- Lets a toy robot's foot roll sideways as its legs open and close, about once a second.
- Axle: fixed steel pin, 2.5 mm, with a 4.4 mm head. Between head and boot there is 6.4 mm of length.
- Tyre: soft, 24 mm outside, 5 mm wide, with a 19.3 mm bore; it must stay on without glue.
- The boot's slot is 6.2 mm wide, with 12.6 mm of radius round the axle.
- Load: 28 N when a child leans on the robot, about 1 N in use.
- Dust and fluff from floors; no upkeep.
- 400,000 a year.

At 400,000 a year and with no upkeep, a moulded acetal wheel that runs straight on the steel pin is enough. It needs no bush: 28 N on 2.5 by 6 mm is 1.9 MPa.

The hub is 6 mm long, which leaves 0.4 mm of end play and keeps the 5 mm rim off the slot's sides. The bore is 2.7 mm, loose enough for some dust. One end is chamfered to lead in the pin.

The rim measures 19.6 mm, so the 19.3 mm tyre is stretched on and grips. Rim and hub walls are about 1.2 mm and the web between them 1.4 mm, so the wheel cools evenly and stays round. Apart from that chamfer it is the same on both sides of its middle, where the mould parts, and the gate's mark on the rim disappears under the tyre.

CAD program (CadQuery, mm):

```python
"""Wheel. About its own axis z: rim, web and hub."""

import cadquery as cq

WHEEL_W = 5
RIM_D = 19.6

w, r = WHEEL_W / 2, RIM_D / 2
wheel = (
    cq.Workplane("XZ")
    .polyline([(1.35, -w - 0.5), (2.5, -w - 0.5), (2.6, -0.7), (r - 1.3, -0.7), (r - 1.2, -w), (r, -w), (r, w), (r - 1.2, w), (r - 1.3, 0.7),
               (2.6, 0.7), (2.5, w + 0.5), (1.65, w + 0.5), (1.35, w + 0.2)])
    .close()
    .revolve(360, (0, 0, 0), (0, 1, 0))
)

result = wheel
```
